We need a weight on the tail of a robot's crank to balance its forearm: about 1,600 N m about the crank's axis with the crank level. One per robot, 400 a year.

Datum: the crank's axis and the robot's mid-plane. x runs back along the crank, z up, y to the left.
- The crank offers a milled face at y = 248, looking inward, 224 × 46, centred at x = 922, z = -77. It has four holes of 22 in a row along x, 54 apart.
- A link sweeps the space from y = 183 to 247 and comes down to z = -46.
- A fixed post, with the pin in it, fills y = -9 to 44. With the crank's tail 30° down, its rear edge slants from x = 733 at z = 143 to x = 889 at z = -89.
- Beyond the post a spring balancer swings, and reaches out to y = -25.
- Stay within 1,200 of the axis.

The weight swings through 160° and is hosed with salt water. It must be liftable by hoist.

Room is short and mass is wanted, so density counts. Cast steel gives a tenth more weight than iron in the same space. Sand casting suits a solid lump of this size, and only its foot needs milling.

The body lies inboard of the link, from y = 60 to 175. A second, smaller outline carries on inward to y = 0, with its front edge set back to clear the post when the tail is down. Together they weigh about 170 kg with their centre some 975 behind the axis: 170 × 9.81 × 0.975 = 1,630 N m.

A bridge, 224 × 46 at its root and 219 × 41 at its foot by the draft, reaches out to the crank's face. Its top lies at z = -54, so the link passes over it. Four M20 threads, 45 deep, take the bolts.

The sides have 1.5° of draft from the parting, and the rims a radius of 12. Two M12 threads in the inner face take lifting eyes. These must be swivelling ones, rated for a sideways pull, as that face stands upright when the weight is fitted. The weight's centre lies some 100 outboard of that face, so on the eyes alone it would tip by 170 × 9.81 × 0.1 = 170 N m: a strap round the bridge, led to the same hook, holds it upright. The eyes come out before the crank moves, as the balancer passes within 25 of that face.

CAD program (CadQuery, mm):

```python
"""Counterweight. Here x runs forward, so the brief's x are negative."""

import math
import cadquery as cq

PITCH = {3: 0.5, 4: 0.7, 5: 0.8, 6: 1, 8: 1.25, 10: 1.5, 12: 1.75, 16: 2, 20: 2.5, 24: 3}
DRAFT = 1.5  # degrees, for drawing the pattern


def corners(u, v, centre=(0, 0)):
    return [(centre[0] + a * u, centre[1] + b * v) for a, b in ((1, 1), (-1, 1), (-1, -1), (1, -1))]


LINK_Y = 215
EYE_HALF = 32
LINK_GAP = 4
CRANK_IN = LINK_Y + EYE_HALF + LINK_GAP
WEIGHT_FACE = CRANK_IN - 3
WEIGHT_Y = (60, 175)
WEIGHT_OUTLINE = [(-780, -105, 20), (-780, 150, 40), (-930, 310, 30), (-1150, 310, 30), (-1150, 0, 40), (-1050, -105, 20)]
WEIGHT_BACK, WEIGHT_BULGE = 0, [(-935, -89, 25), (-796, 143, 40), (-937, 294, 25), (-1134, 294, 25), (-1134, 6, 30), (-1043, -89, 25)]  # on the inner side, clear of the balancer and its post
WEIGHT_PARTING = 115
BRIDGE_SIZE, BRIDGE_AT = (224, 46), (-922, -77)
WEIGHT_BOLTS = [(BRIDGE_AT[0] + 54 * k, BRIDGE_AT[1]) for k in (-1.5, -0.5, 0.5, 1.5)]
WEIGHT_EYES = [(-870, 100), (-1080, 230)]


def rounded(workplane, points):
    """A polygon of (u, v, corner radius)."""
    for i, here in enumerate(points):
        before, after = points[i - 1], points[(i + 1) % len(points)]
        corner, radius = cq.Vector(*here[:2]), here[2]
        a, b = ((cq.Vector(*p[:2]) - corner).normalized() for p in (before, after))
        half = math.acos(a.dot(b)) / 2
        start = corner + a * (radius / math.tan(half))
        middle = corner + (a + b).normalized() * (radius / math.sin(half) - radius)
        end = corner + b * (radius / math.tan(half))
        workplane = workplane.lineTo(start.x, start.y) if i else workplane.moveTo(start.x, start.y)
        workplane = workplane.threePointArc((middle.x, middle.y), (end.x, end.y))
    return workplane.close()


def oblong(width, height, radius, centre=(0, 0)):
    return [(*p, radius) for p in corners(width / 2, height / 2, centre)]


def drafted(points, parting, end, edge=0):
    """Extrudes an outline along y with draft from the parting to the end, whose rim is rounded by edge."""
    body = rounded(cq.Workplane("XZ", origin=(0, parting, 0)), points).extrude(parting - end, taper=DRAFT)
    if edge:
        body = body.faces(">Y" if end > parting else "<Y").edges().fillet(edge)
    return body


def tap_drill(m):
    return round(m - PITCH[m], 1)


def tapped(level, m, thread):
    """A tapped hole down from a +y face, with the drill's point."""
    r = tap_drill(m) / 2
    depth = thread + 3 * PITCH[m]
    return (
        cq.Workplane("XY")
        .polyline([
            (0, level),
            (m / 2, level),
            (m / 2, level - thread),
            (r, level - thread),
            (r, level - depth),
            (0, level - depth - 0.6 * r),
        ])
        .close()
        .revolve(360, (0, 0), (0, 1))
    )


weight = (
    drafted(WEIGHT_OUTLINE, WEIGHT_PARTING, WEIGHT_Y[0], edge=12)
    .union(drafted(WEIGHT_OUTLINE, WEIGHT_PARTING, WEIGHT_Y[1], edge=12))
    .union(drafted(WEIGHT_BULGE, WEIGHT_Y[0] + 20, WEIGHT_BACK, edge=12))
    .union(drafted(oblong(*BRIDGE_SIZE, 15, BRIDGE_AT), WEIGHT_Y[1] - 20, WEIGHT_FACE))  # passes under the link
)

# Lifting eyes: drilled through, threaded from the back
weight = (
    weight.copyWorkplane(cq.Workplane("XZ", origin=(0, WEIGHT_BACK, 0)))
    .pushPoints(WEIGHT_EYES)
    .cboreHole(tap_drill(12), 12, 24)
)

bolt_hole = tapped(WEIGHT_FACE, 20, 45)
for x, z in WEIGHT_BOLTS:
    weight = weight.cut(bolt_hole.translate((x, 0, z)))

result = weight
```
